- Frames the upward-looking camera of a floor-cleaning robot and holds it in place.
- Datum: centre of the round opening in the lid, at the lid's top face; y forward, z up, mm.
- Lid: opening 76.3 across, its lower edge bevelled 0.4 mm at 45°; its underside is relieved to 83.4 across, up to z −1.95.
- Deck below the lid: top face at z −3.5, opening 72 across, joined by a bay of 42 x 16 centred at y −31. A 3.3 square hole lies at y 39.
- Camera, 8.5 g, fitted from below: lens 10.6 across, centre at y −23.3, z −12, leaning 35° forward from the vertical. Its two ears, drilled 2.5, have their top faces at x ±17, y −26.5, z −13.5.
- The view ahead must be free down to 15° above the horizon.
- Indoor dust; 50,000 a year.

The lid and the deck leave a gap of 1.55 mm, and that can hold the bezel without screws. I give it a flange 82 mm across and 1.5 mm thick, trapped in the gap, and a 3 mm square peg that drops into the deck's hole and sets its direction.

From a 64 mm mouth a funnel with a wall of about 2 mm runs down to a 10.8 mm lens hole. The line from the lens centre over the front lip rises 11.8 mm in 55.3 mm, or 12°, so the view is free. Two 5 mm bosses reach down to the camera's ears and take thread-forming screws. Their holes are 9 mm deep, which takes 6 mm of screw and leaves 1.7 mm to the funnel's visible face. Holes 11 mm deep would end only 0.4 mm from that face, which would show a mark there or break open.

ABS is stiff enough for a part that carries only a small camera, and it moulds with a good visible face. The lens hole is slanted, but the two mould halves can shut on each other inside it, so the tool needs no slide.

CAD program (build123d, mm):

```python
"""Camera bezel. The brief's datum lies at (0, 26.5, 75) here."""

from math import cos, radians, sin, tan
from build123d import *

DRAFT = 1
TALL = 0.6
CORNER = 1  # radius between thin walls, inside
PILOT = {2: 1.6, 2.2: 1.8, 2.6: 2.1, 3.5: 2.8}
HEIGHT = 75
DECK = 71.5
BEZEL_FLANGE = 1.5
BEZEL_AT, BEZEL_D, SCOOP_D = (0, 26.5), 76, 64
LENS_AT, LENS_D = (0, 3.2, 63), 10.6
LENS_TILT = 35
CAMERA_SCREWS, CAMERA_SEAT = ((17, 0), (-17, 0)), 61.5


def polar(r, angle, about=(0, 0)):
    return about[0] + r * cos(radians(angle)), about[1] + r * sin(radians(angle))


def outline(*corners):
    """A closed outline through (x, y) corners; (x, y, r) is a rounded corner."""
    face = Face(Wire.make_polygon([c[:2] for c in corners]))
    for x, y, r in (c for c in corners if len(c) > 2 and c[2]):
        face = face.fillet_2d(r, [face.vertices().sort_by_distance((x, y, 0))[0]])
    return face if face.normal_at().Z > 0 else -face


def rect(x0, x1, y0, y1, r=0):
    return outline((x0, y0, r), (x1, y0, r), (x1, y1, r), (x0, y1, r))


def centred(w, h, at=(0, 0), r=0, turn=0):
    return Location((*at, 0), turn) * rect(-w / 2, w / 2, -h / 2, h / 2, r)


def prism(face, z0, z1, draft=0, on=Plane.XY):
    """The sketch lies at z0 and is drawn to z1; a positive draft narrows it on the way."""
    solid = Solid.extrude(Pos(0, 0, z0) * face, (0, 0, z1 - z0))
    if draft:
        walls = [f for f in solid.faces() if abs(f.normal_at().Z) < 0.5]
        solid = solid.draft(walls, Plane((0, 0, z0), z_dir=(0, 0, z1 - z0)), draft)
    return on.location * solid


def peg(d, z0, z1, at=(0, 0), draft=0, on=Plane.XY):
    """A cylinder of diameter d at z0, or with draft a cone that narrows toward z1."""
    foot, h = Plane((*at, z0), z_dir=(0, 0, z1 - z0)), abs(z1 - z0)
    return on.location * (Solid.make_cone(d / 2, d / 2 - h * tan(radians(draft)), h, foot) if draft else Solid.make_cylinder(d / 2, h, foot))


def spun(*profile, at=(0, 0), arc=(-90, 270), on=Plane.XY):
    """An (r, z) profile revolved about the upright through at."""
    return on.location * Pos(*at) * Rot(0, 0, arc[0]) * Solid.revolve(Plane.XZ.location * outline(*profile), arc[1] - arc[0], Axis.Z)


def level(shape, z):
    """The edges that lie at the height z."""
    return shape.edges().filter_by_position(Axis.Z, z - 0.001, z + 0.001).filter_by(lambda edge: edge.bounding_box().size.Z < 0.01)


def rooted(part, z, *solids, r=CORNER):
    """Walls, ribs or bosses with a radius at their root on the floor z."""
    join(*solids)
    fillet(level(Compound(part.edges(Select.NEW)), z), r)


def lean(height, draft=DRAFT):
    return abs(height) * tan(radians(draft))


def join(*solids):
    add(list(solids))


def remove(*solids):
    add(list(solids), mode=Mode.SUBTRACT)


def pad(face, z0, z1, draft=0, on=Plane.XY):
    join(prism(face, z0, z1, draft, on))


def bosses(places, d, z0, z1, draft=DRAFT, on=Plane.XY):
    """Round bosses from z0, with diameter d at their free end z1."""
    join(*[peg(d, z1, z0, at, -draft, on) for at in places])


def pilots(places, size, z0, z1, on=Plane.XY):
    """Cored holes for thread-forming screws, with a lead-in at the mouth z0."""
    r, way, taper = PILOT[size] / 2, 1 if z1 > z0 else -1, max(lean(z1 - z0, TALL), 0.15) * (abs(z1 - z0) > 7)
    remove(*[spun((0, z0), (r + 0.3, z0), (r + taper / 3, z0 + 0.3 * way), (r - taper * 2 / 3, z1), (0, z1), at=at, on=on) for at in places])


def spot(frame, x, y, z=0):
    return tuple((frame * Pos(x, y, z)).position)


LENS_FRAME = Location(LENS_AT, (-LENS_TILT, 0, 0))


def scoop(wall):
    """The funnel from the bezel's rim down to the lens seat."""
    def section(frame, r):
        return [Edge.make_three_point_arc(*[spot(frame, *polar(r, a + k)) for k in (0, 90, 180)]) for a in (-90, 90)]

    mouth = section(Pos(*BEZEL_AT, HEIGHT - 0.2 - wall * 0.8), SCOOP_D / 2 + wall * 0.6)
    throat = section(LENS_FRAME * Pos(0, 0, -wall * 0.8), LENS_D / 2 + 1.2 + wall * 0.6)
    return Solid(Shell([Face(Wire(throat)), Face(Wire(mouth)), *map(Face.make_surface_from_curves, throat, mouth)])).fix()


r = BEZEL_D / 2
with BuildPart() as part:
    join(spun((0, HEIGHT - 2.6), (r - 2.4, HEIGHT - 2.6, CORNER / 2), (r - 2.3, DECK), (r + 3, DECK), (r + 3, DECK + BEZEL_FLANGE), (r, DECK + BEZEL_FLANGE, CORNER / 2), (r, HEIGHT), (0, HEIGHT), at=BEZEL_AT))
    rooted(part, HEIGHT - 2.6, scoop(2), r=CORNER / 2)
    bosses(CAMERA_SCREWS, 5, HEIGHT - 1, CAMERA_SEAT)
    pad(centred(3, 3, (0, BEZEL_AT[1] + r + 0.9)), DECK + 0.5, DECK - 2)  # clocking peg
    remove(scoop(0), peg(SCOOP_D + 0.6, HEIGHT - 0.3, HEIGHT + 1, BEZEL_AT))
    remove(LENS_FRAME * peg(LENS_D + 0.2, -3, 1))
    pilots(CAMERA_SCREWS, 2.2, CAMERA_SEAT, CAMERA_SEAT + 9)  # deeper holes would mark the funnel's visible face

result = part.part
```
